An emergency stop sits on a sloping control panel at the front of a driverless truck. The panel is thin and lies on a plastic cover, so something stiff must back it at each end. Design that support; each truck has two, so 720 a year.

The datum is the lower front edge of the steel deck plate behind the panel. The plate is 8 mm thick, can be welded, and runs back 78 mm before an opening. The support's contact point under the cover lies 69.3 mm in front of the datum and 39.3 mm below it. The surface there faces forward and 25° upward. An M4 x 12 screw comes in square to it, through 2 mm of panel and 3 mm of cover. Switches leave 20 mm free on either side of the screw.

A fist on the stop pushes one support with about 250 N, square to the panel.

The push has to reach the deck plate without bending the cover. A flat bracket standing on edge does that with no bends: S235, laser cut, tapped, and welded under the plate.

It is 10 mm thick, which leaves 3 mm of steel on each side of the M4 thread and stays well inside the room between the switches. The front edge is cut at the panel's slope and is 28 mm long, so the cover lies flat on it. The screw enters by 12 - 5 = 7 mm, and the thread is 10 mm deep.

The back runs 40 mm along the plate for the weld. At the plate's front edge the bracket is still 32 mm deep. There 250 N gives about 12.6 N m, or 7 MPa, and the bracket bends by less than 0.02 mm, so neither strength nor stiffness is a concern. Behind that it tapers to 18 mm.

The model, in CadQuery:

```python
"""Dash stay. Welded under the deck plate: it takes a blow on the stop button.

+y runs back and +z up. The datum, the plate's lower front edge, is at y = 202, z = 923; x = 0 is the middle of the stay's thickness.
"""

import math
import cadquery as cq

PITCH = {3: 0.5, 4: 0.7, 5: 0.8, 6: 1, 8: 1.25, 10: 1.5, 12: 1.75, 16: 2, 20: 2.5}  # ISO metric coarse
SIDES = (-1, 1)


def sin(angle):
    return math.sin(math.radians(angle))


def cos(angle):
    return math.cos(math.radians(angle))


TOP = 934
SKIN = 3
TOP_T = 8
TOP_Y = 202
DECK = TOP - SKIN
DASH_Y = 130
DASH_Z = 885
DASH_LEAN = 25
STAY_T = 10
STAY_FACE = 28
STAY_GRIP = 40


def tapped(body, size, depth):
    """A blind thread, with the core drilled three pitches further."""
    return body.cboreHole(size - PITCH[size], size, depth, depth + 3 * PITCH[size])


DASH = cq.Plane(origin=(0, DASH_Y, DASH_Z), xDir=(1, 0, 0), normal=(0, -cos(DASH_LEAN), sin(DASH_LEAN)))

face, under = cq.Workplane(DASH).workplane(offset=-SKIN), DECK - TOP_T
low, high = [face.plane.toWorldCoords((0, side * STAY_FACE / 2, 0)).toTuple()[1:] for side in SIDES]
stay = (
    cq.Workplane("YZ")
    .polyline([low, high, (TOP_Y, under), (TOP_Y + STAY_GRIP, under), (TOP_Y + STAY_GRIP, under - 18), (low[0] + 20, low[1])])
    .close()
    .extrude(STAY_T / 2, both=True)
)
stay = tapped(stay.copyWorkplane(face), 4, 10)

result = stay
```
